- The lower of two lapping plates. Silicon wafers of 76.2 mm lie on it in thin carriers and are ground by alumina slurry.
- Heights are from its seat, a 960 mm support disc; the working face is at 45.
- The support has a centring step of 455.88 mm diameter, 3 high, and three 20 mm pins, 16 high, on a radius of 440.
- A sun gear of 344 mm diameter turns inside the plate, and a ring gear with 996 mm between its tooth tips closes round the outside.
- Wafers sweep radii from 179 to 491 mm. They must leave no unworn rim, and must not stick to the face.
- The plate comes off upward for truing, without undoing the gears.
- Up to 4.66 kN lies on it; 1040 N m, 58 rpm.
- Flat within 0.025 mm. Sixty a year.

Wafers have to run off both edges, or a ridge is left there. A plate of 965 mm with a 375 mm bore lets them pass each edge by about 9 mm, and leaves 15.5 mm to both gears.

It is ductile iron, turned from a cast ring, grooved and lapped. Grooves 2 mm wide at 50 mm pitch spread slurry and break the suction under the wafers. They are 6 mm deep, so that much can wear away before they must be recut.

No screw holds the plate. A 456 mm recess centres it, and its weight keeps it on its seat. Three pins drive it, and share 1040/0.44 = 2.4 kN. Their holes are 20.5 mm, so it drops on easily.

The ring gear leaves no grip at the rim, and the plate weighs about 195 kg. Four M12 holes for eye bolts are therefore in the face, at groove crossings. They are deep enough for plugs that end at the grooves' floor, clear of the work.

The model, in CadQuery:

```python
"""Lower plate. The ring gear closes in its rim, so it is hoisted by eye bolts in its face."""

import cadquery as cq

SHOULDER_R = 0.8
SPIGOT_H = 3
PLATE_D = 965
PLATE_BORE = 375
LOWER_T = 45
PLATE_BEVEL = 2
PLATE_PILOT_D = 456
GROOVE_W = 2
GROOVE_DEPTH = 6
GROOVE_PITCH = 50
GROOVES = 18
PLATE_EYES = [(x * GROOVE_PITCH, y * GROOVE_PITCH) for x in (-6.5, 6.5) for y in (-6.5, 6.5)]  # M12 for eye bolts, where grooves of the lower plate cross
PLATE_EYE_DEPTH = 26
DRIVE_PINS, DRIVE_PIN_D, DRIVE_PIN_H = (440, 3, 30), 20, 16  # they only drive the plate, which lies on its seat by its weight and lifts off upward
EYE_M, EYE_PITCH = 12, 1.75


def blind(d, z0, z1):
    """A hole from the face z0 to z1 that ends in the drill's point."""
    tip = z1 + (0.3 * d if z1 > z0 else -0.3 * d)
    return (
        cq.Workplane("XZ")
        .polyline([(0, z0), (d / 2, z0), (d / 2, z1), (0, tip)])
        .close()
        .revolve(360, (0, 0, 0), (0, 1, 0))
        .val()
    )


rim, bore, pilot = PLATE_D / 2, PLATE_BORE / 2, PLATE_PILOT_D / 2
pilot_h = SPIGOT_H + 1
bevel = PLATE_BEVEL

# square edges get a lead-in, the square shoulder a radius
plate = (
    cq.Workplane("XZ")
    .moveTo(rim - bevel, 0)
    .lineTo(rim, bevel)
    .lineTo(rim, LOWER_T - bevel)
    .lineTo(rim - bevel, LOWER_T)
    .lineTo(bore + bevel, LOWER_T)
    .lineTo(bore, LOWER_T - bevel)
    .lineTo(bore, pilot_h + bevel)
    .lineTo(bore + bevel, pilot_h)
    .lineTo(pilot - SHOULDER_R, pilot_h)
    .tangentArcPoint((pilot, pilot_h - SHOULDER_R), relative=False)
    .lineTo(pilot, bevel / 2)
    .lineTo(pilot + bevel / 2, 0)
    .close()
    .revolve(360, (0, 0, 0), (0, 1, 0))
)

pin_r, pin_count, pin_first = DRIVE_PINS
pin_hole = blind(DRIVE_PIN_D + 0.5, 0, DRIVE_PIN_H + 2)
plate = plate.cut(
    cq.Workplane("XY")
    .polarArray(pin_r, pin_first, 360, pin_count)
    .eachpoint(lambda loc: pin_hole.moved(loc))
)

# the core drill runs on by three pitches
core = blind(round(EYE_M - EYE_PITCH, 1), LOWER_T, LOWER_T - PLATE_EYE_DEPTH - 3 * EYE_PITCH)
plate = plate.cut(
    cq.Workplane("XY").pushPoints(PLATE_EYES).eachpoint(lambda loc: core.moved(loc))
)
face = cq.Workplane("XY", origin=(0, 0, LOWER_T))
plate = plate.cut(face.pushPoints(PLATE_EYES).circle(EYE_M / 2).extrude(-PLATE_EYE_DEPTH))

# The square grid in a lapping face
plate = plate.cut(
    face.rarray(GROOVE_PITCH, 1, GROOVES, 1).rect(GROOVE_W, PLATE_D).extrude(-GROOVE_DEPTH)
)
plate = plate.cut(
    face.rarray(1, GROOVE_PITCH, 1, GROOVES).rect(PLATE_D, GROOVE_W).extrude(-GROOVE_DEPTH)
)

result = plate
```
